- Stator of a reversible air vane motor in a hand tool; it should sweep at least 9 cm³ a turn.
- Datum: the motor's axis and the cylinder's front end.
- Housing bore: 38 mm. Its exhaust opening lies underneath, 6.5 mm along and 24 mm across, centred 7.7 mm from the front end.
- Rotor: on the axis, 25.85 mm diameter and 31.92 mm long, needing 0.04 mm at each end. Six vanes, 1.85 mm thick and 8.7 mm deep at mid-length, slide in slots that reach down to 4 mm radius.
- Flat plates close both ends. The rear one feeds air through two 3.5 mm ports at 16.25 mm radius, 45° either side of the top; one feeds while the other vents.
- A 2.5 mm pin lines up each plate, 4 mm to one side and 15.5 mm above the axis.
- 6.3 bar, oil mist, rubbing vanes.
- 2,000 a year.

Vanes rub here all day, so I use cast iron, which runs well against them with little oil. It is turned and milled, and the bore, outside and ends are ground.

The bore is 30 mm, set 2 mm below the motor's axis. That leaves 0.075 mm over the rotor at the top and a 4 mm crescent below. The motor sweeps π(17² − 13²) × 32 = 12.1 cm³, less 1.4 cm³ for the vanes: about 10.6 cm³. At full reach each vane still has over 4 mm in its slot at mid-length. The length is 32 mm, the rotor's plus its two gaps.

The ports continue as 3.5 mm holes through the whole length. At each end a slot 3 mm wide and 6 mm deep opens them to the bore, so a cell fills from both ends. About 1 mm of wall remains on either side of these holes.

Spent air leaves by a slot at the bottom, 18 mm across and 6 mm along, over the housing's opening. The outside is 37.96 mm, to slide into the housing.

The part in CadQuery (millimetres):

```python
"""Cylinder."""

import math
import cadquery as cq

RUN = 0.04
EDGE = 0.3
MOTOR_PROUD = 0.05  # the motor stands this far out of the housing's rear end, +-0.06, and a gasket there clamps it; this cylinder's length takes +-0.01 of that
BODY_L = 47.5
MOTOR_D = 38
EXHAUST_X = 14.25
BORE_D = 30
ECCENTRIC = 2
CYLINDER_L = 32
REAR_PLATE_T = 9
CYLINDER_X = BODY_L + MOTOR_PROUD - REAR_PLATE_T - CYLINDER_L
PORT_R, PORT_ANGLES, PORT_D, POCKET_R, POCKET_W, POCKET_L = 16.25, (45, 135), 3.5, 12.25, 3, 6
OUTLET_W = 6
OUTLET_L = 18
DOWEL = (4, 15.5)
SMALL_PIN_D = 2.5
DOWEL_DEPTH = 5


def polar(radius, angle):
    return radius * math.cos(math.radians(angle)), radius * math.sin(math.radians(angle))


def drill(d, depth, at, point):
    """A drilled hole's shape, up from a point; point is the drill's angle."""
    tip = d / 2 / math.tan(math.radians(point / 2))
    return (
        cq.Workplane("XZ", origin=at)
        .polyline([(0, 0), (d / 2, 0), (d / 2, depth), (0, depth + tip)])
        .close()
        .revolve(360, (0, 0), (0, 1))
    )


cylinder = (
    cq.Workplane("XY")
    .circle((MOTOR_D - RUN) / 2)
    .extrude(CYLINDER_L)
    .faces("|Z")
    .edges()
    .chamfer(EDGE)
)
bore = cq.Workplane("XY").center(0, -ECCENTRIC).circle(BORE_D / 2).extrude(CYLINDER_L)
cylinder = cylinder.cut(bore)

for angle in PORT_ANGLES:
    port = cq.Workplane("XY").center(*polar(PORT_R, angle)).circle(PORT_D / 2).extrude(CYLINDER_L)
    cylinder = cylinder.cut(port)
    for z in (0, CYLINDER_L - POCKET_L):
        pocket = (
            cq.Workplane("XY", origin=(0, 0, z))
            .center(*polar((POCKET_R + PORT_R) / 2, angle))
            .slot2D(PORT_R - POCKET_R + POCKET_W, POCKET_W, angle)
            .extrude(POCKET_L)
        )
        cylinder = cylinder.cut(pocket)

outlet = (
    cq.Workplane("XZ")
    .center(0, EXHAUST_X - CYLINDER_X)
    .slot2D(OUTLET_L, OUTLET_W)
    .extrude(MOTOR_D)
)
dowel = drill(SMALL_PIN_D, DOWEL_DEPTH, (*DOWEL, 0), 140)

result = (
    cylinder.cut(outlet)
    .cut(dowel)
    .cut(dowel.mirror("XY", (0, 0, CYLINDER_L / 2)))
)
```
